- Holds one end of twenty battery cells in a mower's pack; a second one holds the other end.
- Datum: the cells' end faces, and the pack's centre.
- Cells: 18.4 across and 65 long, 46 g each, in two rows of ten at a pitch of 19.8 mm both ways.
- Metal strips 0.3 thick are welded onto the cell ends, so nothing may stand proud there except through the strips' 8 mm holes. These lie on the centre line, at the same pitch.
- At one end a protection board, 1.6 thick, sits 6 mm off the cell faces, fixed with 2.9 × 8 mm thread-forming screws at −39.6 and +19.8 along the centre line.
- Two sense wires, 1.2 mm across, and the pack's minus lead, 2.6 across, run from end to end in the valleys between the upper cells and the case.
- The case is 40.8 high inside, which the holder should fill, and 201.6 long.
- Must not feed a fire. Bumps and vibration, up to 60 °C.
- 40,000 a year, with both ends alike.

Cells can fail hot, so the holder is moulded in a V0 grade of PC-ABS, which is also stiff and glues well. Its thinnest walls are 0.9 mm, and many such grades reach V0 only at 1.5 mm, so it takes one that is rated V0 at 0.75 mm. It is a plate 200.6 × 40.8 mm and 10 thick, enough to keep the cells parallel.

The twenty pockets go right through, so the cell ends lie flush with the outer face for welding. They are 18.8 mm at the inner face and narrow slightly outward, which leads the cells in and leaves room for glue. At this pitch about 1 mm of wall remains between neighbours.

Holes of 6.5 mm fill seven of the nine valleys between four cells, and half-round notches the ones along the edges. Both save material, and the notches, about 4 mm deep, pass the sense wires and the minus lead.

Two bosses, 6 mm across at their tips and 6 high, come up through the strips' 8 mm holes and carry the protection board. The other end doesn't need them, but with them one mould makes both holders.

The model, in CadQuery:

```python
"""Cell holder. Its outer face lies at z = 0, flush with the cells' ends."""

import math
import cadquery as cq

BOSS_S = 6
PILOT_S = 2.35
SIDES = (-1, 1)

TUB_BOTTOM = 41
BAY_TOP = 85
PACK_WALL = 1.6
CELL_D = 18.4
CELL_PITCH = 19.8
CELL_GROUPS = 5
HOLDER_T = 10
HOLDER_BOSS = 6
PACK_HALF = (BAY_TOP - TUB_BOTTOM) / 2 - PACK_WALL


def lean(height, angle):
    return abs(height) * math.tan(math.radians(angle))


def outline(half_x, half_y, r, inset=0):
    """A rounded rectangle, set in by inset."""
    return cq.Sketch().rect(2 * (half_x - inset), 2 * (half_y - inset)).vertices().fillet(r - inset)


def post(points, z0, z1, d, angle=0.7):
    """Round bosses from their root z0 to their tip z1, where they are d across."""
    cone = cq.Solid.makeCone(
        d / 2 + lean(z1 - z0, angle), d / 2, abs(z1 - z0), cq.Vector(0, 0, z0), cq.Vector(0, 0, z1 - z0)
    )
    return cq.Workplane("XY").pushPoints(points).eachpoint(lambda loc: cone.moved(loc))


def cored(points, mouth, end, d):
    """Moulded holes that are d across at their mouth and narrow toward their end."""
    return post(points, mouth, end, d - 2 * lean(end - mouth, 0.6), 0.6)


def cell_groups():
    """The middle of each group of four cells, across the pack."""
    return [2 * CELL_PITCH * (k - (CELL_GROUPS - 1) / 2) for k in range(CELL_GROUPS)]


def cells_of(middle):
    return [(middle + a * CELL_PITCH / 2, b * CELL_PITCH / 2) for a in SIDES for b in SIDES]


def protection_screws():
    return [(CELL_PITCH * k, 0) for k in (-2, 1)]


half_long, half_high = CELL_GROUPS * CELL_PITCH + 1.3, PACK_HALF
steps = range(1 - CELL_GROUPS, CELL_GROUPS)
cells = [at for middle in cell_groups() for at in cells_of(middle)]
between = [(CELL_PITCH * k, 0) for k in steps if (CELL_PITCH * k, 0) not in protection_screws()]
ends = [(side * (half_long - 3.6), 0) for side in SIDES]
notches = [(CELL_PITCH * k, side * (half_high + 0.1)) for k in steps for side in SIDES]

holder = (
    cq.Workplane("XY")
    .placeSketch(
        outline(half_long, half_high, 10),
        outline(half_long, half_high, 10, lean(HOLDER_T, 0.6)).moved(cq.Location(cq.Vector(0, 0, -HOLDER_T))),
    )
    .loft(ruled=True)
    .union(post(protection_screws(), 0, HOLDER_BOSS, BOSS_S))
    .cut(cored(cells, -HOLDER_T, 0, CELL_D + 0.4))
    .cut(cored(between, -HOLDER_T, 0, 6.5))
    .cut(cored(ends, -HOLDER_T, 0, 4.4))
    .cut(cored(notches, -HOLDER_T, 0, 8.3))
    .cut(cored(protection_screws(), HOLDER_BOSS, -1.5, PILOT_S))
    .cut(cored(protection_screws(), -HOLDER_T, -1.5, 6.5))
)

result = holder
```
